One design serves as both the inlet and the outlet valve of a hand oil pump, so 20,000 are needed a year. It is a non-return valve that can be built and tried on the bench, then screwed into the pump.

Datum: the flat floor of an M10x1 port. Oil enters through a 5 mm hole in the floor and flows outwards. The port's thread starts 1.5 mm above the floor. A fibre ring, 8.9 x 5.2 x 1 mm, lies on the floor and seals your part. Nothing may stand more than 19.5 mm above the floor.

Inside go a 4.5 mm steel ball, a light spring 3.9 mm across, and a stop: a bridge 6.34 mm across and 2.5 mm thick, with a pin reaching 6.7 mm back towards the ball. The ball lifts 1 mm. Back pressure is up to 23 bar, in mineral oil.

The whole body is a turned part in C360 brass, which cuts cleanly and lets the ball coin its own seat. It is 17.5 mm long; on its 1 mm ring it ends 18.5 mm above the floor.

A plain nose, 3.5 mm long and 8.6 mm across, passes the end of the port's thread and presses on the ring. The M10x1 thread covers the rest.

The seat is a 3.2 mm hole, 1.5 mm long. Behind it the ball has a room of 5.8 mm, which leaves 0.65 mm all round for the oil. A shoulder 13 mm from the tip locates the stop, and that distance sets the 1 mm lift. The stop is pressed into a 6.3 mm bore, 0.04 mm tight.

Seat, ball room and bore are all cut from the open end, so they share one axis. A slot 1.5 mm wide and 2 mm deep across that end takes the driver.

CAD program (OpenSCAD, mm):

```openscad
// Valve body.

$fn = 96;

PORT = 10;
BALL_ROOM = 5.8;
SEAT = 3.2;
SEAT_T = 1.5;
BALL_STOP_Z = 13;
BALL_STOP_BORE = 6.3;
VALVE_L = 17.5;
VALVE_NOSE = 3.5;
DRIVER_SLOT = 1.5;
DRIVER_DEPTH = 2;
CHAMFER = 0.5;
THREAD_CHAMFER = 0.7;
eps = 0.01;

// Length of a 118 degree drill point between two diameters.
function point(d, to = 0) = (d - to) / 2 / tan(59);

// A threaded stem from its tip at z = 0, with a plain nose before the thread and a chamfer at its end.
module stem(d, nose, length) {
    root = d / 2 - THREAD_CHAMFER;
    rotate_extrude()
        polygon([
            [0, 0],
            [root, 0],
            [root, nose],
            [d / 2, nose + THREAD_CHAMFER],
            [d / 2, length - CHAMFER],
            [d / 2 - CHAMFER, length],
            [0, length]
        ]);
}

// The inside of a valve, from its seat at z = 0 along the flow.
module valve_room(length) {
    rotate_extrude()
        polygon([
            [0, -eps],
            [SEAT / 2, -eps],
            [SEAT / 2, SEAT_T],
            [BALL_ROOM / 2, SEAT_T + point(BALL_ROOM, SEAT)],
            [BALL_ROOM / 2, BALL_STOP_Z],
            [BALL_STOP_BORE / 2, BALL_STOP_Z],
            [BALL_STOP_BORE / 2, length - CHAMFER],
            [BALL_STOP_BORE / 2 + 0.15, length],
            [BALL_STOP_BORE / 2 + 0.15, length + eps],
            [0, length + eps]
        ]);
}

difference() {
    stem(PORT, VALVE_NOSE, VALVE_L);
    valve_room(VALVE_L);
    translate([-PORT / 2 - eps, -DRIVER_SLOT / 2, VALVE_L - DRIVER_DEPTH])
        cube([PORT + 2 * eps, DRIVER_SLOT, DRIVER_DEPTH + eps]);
}
```
